Water from a hose can splash up through the vents around a cabinet's roof fan, and a neck around the fan must keep it from running into the battery bay below while the air, 0.065 m³/s, leaves over its rim. Seen from the fan's axis and the roof's surface, the roof has an air grid 130 mm across, a cable grommet with a 13 mm flange at 120 mm in front, and holes for tapping screws of 5.5 mm at 124 mm sideways and 20 mm front and back, which also hold the fan's bridge, 276 mm long; the impeller, 190 mm across, turns between 5 and 52 mm high. Outside, a vented deck with a square opening of 290.2 mm surrounds the neck at 46 to 47.5 mm, and a hood closes the space at 111 mm and squeezes a filter mat, 10 mm thick, onto the deck round the neck, so that all air passes the mat; 200 necks are needed a year.

The neck acts as a dam, so it is a box with a floor and four tight walls, open at the top. Its rim is 66 mm above the roof and 18.5 mm above the deck. Spray that lands on the deck meets the wall and runs back out of the vents.

A rim close under the hood would choke the air. Here 45 mm remain under the hood, and over four sides of 287 mm that is 0.052 m², so the air enters the mat at about 1.3 m/s.

The outside of 290 mm fits the deck's opening, and the bridge has 5.5 mm at each end inside. The floor has a 130 mm hole over the grid, one of 16 mm that clears the grommet, and four of 6.5 mm, so the bridge's screws clamp the neck to the roof as well. The floor is bedded on sealant, since water on the roof would otherwise creep under it to the grid.

I fold it from 1.5 mm steel and weld the corners shut, since an open fold would leak. It is powder-coated after the deck has been welded on.

The part in CadQuery (millimetres):

```python
"""Fan neck."""

import cadquery as cq

SHEET = 1.5  # thickness of the neck's sheet
RELIEF = 0.5  # corner notches reach past the bend zone
CLEAR = 6.5
NECK_W, NECK_H, INLET_D = 290, 46, 130
NECK_TOP = NECK_H + 20  # it stands through the deck, so that spray runs back out of the vents
BRIDGE_SCREWS = [(x, y) for x in (-124, 124) for y in (-20, 20)]
GROMMET_Y = -120
GROMMET_D = 13


def flat(size, t):
    """What is left of an outside size between two bends and their reliefs."""
    return size - 4 * t - 2 * RELIEF


def channel(width, height, length, t):
    """Upright U of sheet along y, bent at an inside radius of one thickness."""
    inside = (
        cq.Workplane("XY", origin=(0, 0, t))
        .box(width - 2 * t, length, height, centered=(True, True, False))
        .faces("<Z").edges("|Y").fillet(t)
    )
    return (
        cq.Workplane("XY")
        .box(width, length, height, centered=(True, True, False))
        .faces("<Z").edges("|Y").fillet(2 * t)
        .cut(inside)
    )


fold = channel(NECK_W, NECK_TOP, flat(NECK_W, SHEET), SHEET)
neck = fold.union(fold.rotate((0, 0, 0), (0, 0, 1), 90))

# the walls close the corners, which are welded tight
wall_z = 2 * SHEET + RELIEF
walls = cq.Workplane("XY", origin=(0, 0, wall_z))
neck = neck.union(
    walls.rarray(1, NECK_W - SHEET, 1, 2)
    .rect(NECK_W, SHEET)
    .extrude(NECK_TOP - wall_z)
)
walls = cq.Workplane("XY", origin=(0, 0, wall_z))
neck = neck.union(
    walls.rarray(NECK_W - SHEET, 1, 2, 1)
    .rect(SHEET, NECK_W - 2 * (SHEET + RELIEF))
    .extrude(NECK_TOP - wall_z)
)

neck = (
    neck.copyWorkplane(cq.Workplane("XY"))
    .pushPoints([(0, 0)]).circle(INLET_D / 2).cutBlind(SHEET)
    .pushPoints([(0, GROMMET_Y)]).circle((GROMMET_D + 3) / 2).cutBlind(SHEET)
    .pushPoints(BRIDGE_SCREWS).circle(CLEAR / 2).cutBlind(SHEET)
)

result = neck
```
